A hollow gear passes the motor's drive to three cranks in a robot reducer. It spins at up to 577 rpm round a fixed cable tube of 118 mm. Heights are from its lower end.

It runs in two ball bearings, 130 × 165 × 18, from 0 to 18 and from 63 to 81. Both must stay on it when the reducer is opened. A fixed plate ends at 23.

Three gears of 45 teeth, module 2, 20 degrees, stand 123 mm from the axis at equal steps, with faces from 25 to 39. Backlash should be 0.16 mm in all, half of it from this gear, and tips are cut back by 0.25 mm.

An input wheel, 16 mm thick with a bore of 140 mm and an 8 mm keyway, sits from 45 up. It brings 220 N m when the arm speeds up and 440 in an emergency stop. Quantity: 3,000 a year, running in oil.

The centre distance gives 2 × 123 / 2 − 45 = 78 teeth. As 78 divides by three, all three cranks mesh in the same phase. At 220 N m each mesh takes 220 / 0.078 / 3 = 940 N.

The blank is a forged ring of 16MnCr5, as a solid bar would lose its whole middle. It is hobbed and carburised, and journals and flanks are ground. The bore of 122 mm leaves 2 mm round the tube and 4 mm of wall under the bearings.

Teeth run from 24 to 40, past the mating faces at both ends. The collar above them is 149 mm, under the tooth root of 151, so the hob runs out freely, and the wheel rests on its upper face.

The wheel's seat is 140.06 mm, a press fit, with a key as a second hold. The journals are 0.03 mm tight to keep the bearings on. The upper one is ground 0.02 mm larger, since the wheel's grip draws that end in.

CAD program (build123d, mm):

```python
"""Centre gear."""

from math import acos, cos, degrees, pi, radians, sin, tan
from build123d import *

LEAD_IN = 1  # at seats and spigots
EDGE = 0.5
RING_PRESS = 0.03
MODULE, PRESSURE_ANGLE = 2, 20
BACKLASH = 0.16  # between ground flanks
TOOTH_EDGE = 1  # chamfer on the teeth's ends, which slide into mesh
TIP_CUT = 0.25  # off all tips, so that they stay on the ground part of the mating flank
CENTRE_TEETH = 78
PIN_BAND = 38
MAIN_W = 22
HUB_BORE = 130
HUB_W = 18
HUB_JOURNAL_D = HUB_BORE + RING_PRESS
TRACK_H = 24
CARRIER_T = TRACK_H + MAIN_W
POST_TOP = CARRIER_T + PIN_BAND
PLATE_T = 32
PLATE_SEAT_DEPTH = 23
CASE_Z = 7
FLANGE_TO = 84
COVER_Z = CASE_Z + FLANGE_TO
BOSS_FOOT = 65
WHEEL_Z = 138
WHEEL_BORE = 140
WHEEL_PRESS = 0.06
KEY_W = 8
KEY_H = 7
KEY_L = 16
KEY_DEPTH = 4
KEY_SEAT_W = KEY_W - 0.03  # tight fit P9
CENTRE_Z = POST_TOP + PLATE_T - PLATE_SEAT_DEPTH
CENTRE_BORE, COLLAR_D, SMALL_FROM, SMALL_TO = 122, 149, 24, 40
WHEEL_SEAT = WHEEL_Z - CENTRE_Z
UPPER_SEAT = COVER_Z + BOSS_FOOT - CENTRE_Z
KEY_AT = (WHEEL_SEAT + UPPER_SEAT) / 2
UPPER_JOURNAL_D = HUB_JOURNAL_D + 0.02  # the wheel's press fit draws this end of the hub in by so much
CENTRE_H = UPPER_SEAT + HUB_W


def polar(r, angle):
    return r * cos(radians(angle)), r * sin(radians(angle))


def evenly(count, start=0):
    return [start + 360 * k / count for k in range(count)]


def half_section(*corners):
    """Half a section through the axis. A corner is (r, z), (r, z, chamfer, size) or (r, z, fillet, radius)."""
    with BuildSketch() as section:
        Polygon(*[corner[:2] for corner in corners], align=None)
        for r, z, treat, size in (corner for corner in corners if len(corner) == 4):
            treat(section.vertices().sort_by_distance((r, z, 0))[0], size)
    return Plane.XZ * section.sketch


def edge_ring(d, z, size, up=1):
    """What a chamfer takes off the end of a round of diameter d; up is -1 at a lower end."""
    return half_section((d / 2 - size, z), (d / 2 + size, z - 2 * up * size), (d / 2 + size, z))


def half_tooth(module, teeth, thinning, r, shift=0):
    """Half the angle that an involute tooth takes up at radius r."""
    pitch_r, alpha = module * teeth / 2, radians(PRESSURE_ANGLE)
    at_r = acos(min(pitch_r * cos(alpha) / r, 1))
    return degrees((module * (pi / 2 + 2 * shift * tan(alpha)) - thinning) / (2 * pitch_r) + tan(alpha) - alpha - tan(at_r) + at_r)


def tip_d(teeth):
    return MODULE * (teeth + 2) - 2 * TIP_CUT


def gear_outline(module, teeth, thinning, shift=0, cut=TIP_CUT):
    """Involute teeth with round roots; one tooth lies on +x."""
    pitch_r = module * teeth / 2
    tip, root = pitch_r + (shift + 1) * module - cut, pitch_r + (shift - 1.25) * module
    form = max(pitch_r + (shift - 0.85) * module, pitch_r * cos(radians(PRESSURE_ANGLE)))
    flank = [(r, half_tooth(module, teeth, thinning, r, shift)) for r in (form, (form + tip) / 2, tip)]
    edges = []
    for a in evenly(teeth):
        rise, fall = [polar(r, a - half) for r, half in flank], [polar(r, a + half) for r, half in flank[::-1]]
        following = polar(form, a + 360 / teeth - flank[0][1])
        edges += [Edge.make_three_point_arc(*points) for points in
                  (rise, (rise[2], polar(tip, a), fall[0]), fall, (fall[2], polar(root, a + 180 / teeth), following))]
    return Face(Wire(edges))


journal, upper, seat = HUB_JOURNAL_D / 2, UPPER_JOURNAL_D / 2, (WHEEL_BORE + WHEEL_PRESS) / 2
with BuildPart() as gear:
    revolve(half_section(
        (CENTRE_BORE / 2, 0), (journal, 0, chamfer, LEAD_IN), (journal, HUB_W), (seat, HUB_W), (seat, SMALL_FROM), (COLLAR_D / 2, SMALL_FROM),
        (COLLAR_D / 2, WHEEL_SEAT), (seat, WHEEL_SEAT), (seat, UPPER_SEAT, chamfer, EDGE), (upper, UPPER_SEAT),
        (upper, CENTRE_H, chamfer, LEAD_IN), (CENTRE_BORE / 2, CENTRE_H)), Axis.Z)
    with BuildSketch(Plane.XY.offset(SMALL_FROM)):
        add(gear_outline(MODULE, CENTRE_TEETH, BACKLASH / 2))
        Circle(HUB_BORE / 2, mode=Mode.SUBTRACT)
    extrude(amount=SMALL_TO - SMALL_FROM)
    revolve(edge_ring(tip_d(CENTRE_TEETH), SMALL_TO, TOOTH_EDGE), Axis.Z, mode=Mode.SUBTRACT)
    with BuildSketch(Plane.YZ.offset(WHEEL_BORE / 2 - KEY_DEPTH)):  # key seat
        with Locations((0, KEY_AT)):
            SlotOverall(KEY_L, KEY_SEAT_W, rotation=90)
    extrude(amount=KEY_H, mode=Mode.SUBTRACT)

result = gear.part
```
